Vacuum and logic valves ride on the front of a lifting arm's 80 mm square drop tube and need a housing. They come on a plate of 220 x 146 x 6; the tallest, with its fittings, stands 45 above it, and the tubes need about 40 more to bend.

From the middle of the tube's mounting area: four M4 threads in the tube at 22 sideways and 62 up and down, and a 20 mm passage into the tube 52 up. Hose fittings, with distances out from the tube: right wall, M25 at 37 up and 60 out, M20 at 50 down and 66 out; left wall, M20 at the same place, M16 at 20 up and 28 out. The ejector's exhaust must escape downward. A clamp starts 119 below the middle. The front must open for service. 120 a year, oil mist.

At 120 a year a folded sheet box needs no tool of its own, so I use 1.5 mm DC01, laser cut and bent from one blank, then painted. It is 260 wide, 182 tall and 94 deep: the valves with their plate take 51, and 41 remain for the tubes. The lower edge is at 91, clear of the clamp by 28.

The top and bottom walls have return lips 18 wide. They stiffen the opening and carry six holes for M4 clinch nuts, since the sheet is too thin to tap. They leave an opening 146 tall, no more than the valve plate, so the plate can't go straight in: it is tilted by about 10 degrees, which brings it down to 145, and its top edge goes in first, behind the upper lip, where 16.5 are free. The side walls run on past the corners. Top and bottom walls only as long as their bends would stop 1.5 short of them, and the slit at each corner would let oil mist in. So those two walls are longer by 1.3 at each end, between their bends, which leaves 0.2. Openings of up to about 3 stay at the bends themselves, so each corner also gets a bead of oil-resistant sealant inside, after painting.

Each fitting's hole is 0.5 over its thread. The back has four 4.5 mm holes, so the screws that hold the valve plate go on into the tube and clamp the thin back between them. A 21 mm hole meets the passage. Two 10.5 mm holes in the bottom wall let the exhaust out.

The part in FreeCAD (millimetres):

```python
"""Valve box, lying on its back: the origin is the middle of the mounting area, x points right, y up the tube and z out from it."""

import FreeCAD as App
import Part
from FreeCAD import Vector

CLEAR = {3: 3.4, 4: 4.5, 5: 5.5, 6: 6.6, 8: 9, 10: 11, 12: 13.5, 16: 17.5}
GLAND_PLAY = 0.5  # round a fitting in its wall
SHEET_T, BEND_R, LIP_W, CORNER_GAP, CLINCH_HOLE, LID_SCREW_IN = 1.5, 1.5, 18, 0.2, 5.4, 12
VALVE_BOX = (260, 182, 94)
VALVE_BOX_SCREWS = (-118, 0, 118)
VALVE_BOX_FIX = (22, 62)
EXHAUST_D = 10
BOX_PASS_Y, BOX_PASS_D = 52, 20  # through the valve box's back into the drop tube, for the tubes to the tool
CONDUIT_THREAD = 25
BRANCH_THREAD = 20
BULKHEAD = {16: 28, 14: 24, 8: 16, 6: 12, 4: 12}
VALVE_BOX_ENTRIES = {"conduit": ("right", 37, 60, CONDUIT_THREAD), "right": ("right", -50, 66, BRANCH_THREAD), "left": ("left", -50, 66, BRANCH_THREAD), "vacuum": ("left", 20, 28, BULKHEAD[8])}
VALVE_BOX_ENTRIES |= {f"exhaust {x}": ("bottom", x, 45, EXHAUST_D) for x in (-100, -80)}  # for the ejector


def corners(x, y):
    return [(-x, -y), (x, -y), (x, y), (-x, y)]


def entry(size, wall, along, height):
    """The middle of a wall entry on the outer face, and the direction pointing outward."""
    width, tall, _ = size
    return {"right": (Vector(width / 2, along, height), Vector(1, 0, 0)), "left": (Vector(-width / 2, along, height), Vector(-1, 0, 0)),
            "top": (Vector(along, tall / 2, height), Vector(0, 1, 0)), "bottom": (Vector(along, -tall / 2, height), Vector(0, -1, 0))}[wall]


def lid_screws(size, columns):
    return [(x, side * (size[1] / 2 - LID_SCREW_IN)) for side in (-1, 1) for x in columns]


def block(x_size, y_size, z_size, x, y, z):
    """A box centred on x and y, standing on z."""
    return Part.makeBox(x_size, y_size, z_size, Vector(x - x_size / 2, y - y_size / 2, z))


def rounded_block(x_size, y_size, z_size, z, radius):
    """A box on the z axis with its edges along y rounded."""
    box = block(x_size, y_size, z_size, 0, 0, z)
    edges = [e for e in box.Edges if e.BoundBox.XLength < 0.01 and e.BoundBox.ZLength < 0.01]
    return box.makeFillet(radius, edges)


def drill(d, point, direction=Vector(0, 0, 1)):
    """A cutter through the sheet, centred on the point."""
    return Part.makeCylinder(d / 2, 4 * SHEET_T, point - direction * (2 * SHEET_T), direction)


VALVE_BOX_BACK = {CLEAR[4]: corners(*VALVE_BOX_FIX), BOX_PASS_D + 1: [(0, BOX_PASS_Y)]}
size = VALVE_BOX
columns = VALVE_BOX_SCREWS
entries = VALVE_BOX_ENTRIES
back_holes = VALVE_BOX_BACK

width, tall, depth = size
outer = BEND_R + SHEET_T

sheets = []
for turn, across, along, lip in ((0, width, tall, False), (90, tall, width, True)):
    height = depth if lip else depth + 20
    length = along - 2 * outer
    sheet = rounded_block(across, length, height, 0, outer)
    sheet = sheet.cut(rounded_block(across - 2 * SHEET_T, length, height - 2 * SHEET_T, SHEET_T, BEND_R))
    sheet = sheet.cut(block(across - 2 * LIP_W if lip else across, length, 30, 0, 0, depth - outer if lip else depth))
    sheets.append(sheet.rotated(Vector(0, 0, 0), Vector(0, 0, 1), turn))

for side in (-1, 1):
    # the side walls run on past the ends of the top and bottom walls
    sheets.append(block(SHEET_T, tall - 2 * CORNER_GAP, depth - 2 * outer, side * (width - SHEET_T) / 2, 0, 2 * outer))
    # which reach out to them between the bends; sealant closes the rest
    sheets.append(block(width - 2 * SHEET_T - 2 * CORNER_GAP, SHEET_T, depth - 4 * outer, 0, side * (tall - SHEET_T) / 2, 2 * outer))

piece = sheets[0].multiFuse(sheets[1:]).removeSplitter()

holes = [drill(CLINCH_HOLE, Vector(x, y, depth)) for x, y in lid_screws(size, columns)]
for wall, along, height, thread in entries.values():
    holes.append(drill(thread + GLAND_PLAY, *entry(size, wall, along, height)))
for d, places in back_holes.items():
    holes += [drill(d, Vector(x, y, 0)) for x, y in places]

result = piece.cut(holes).removeSplitter()
Part.show(result)
```
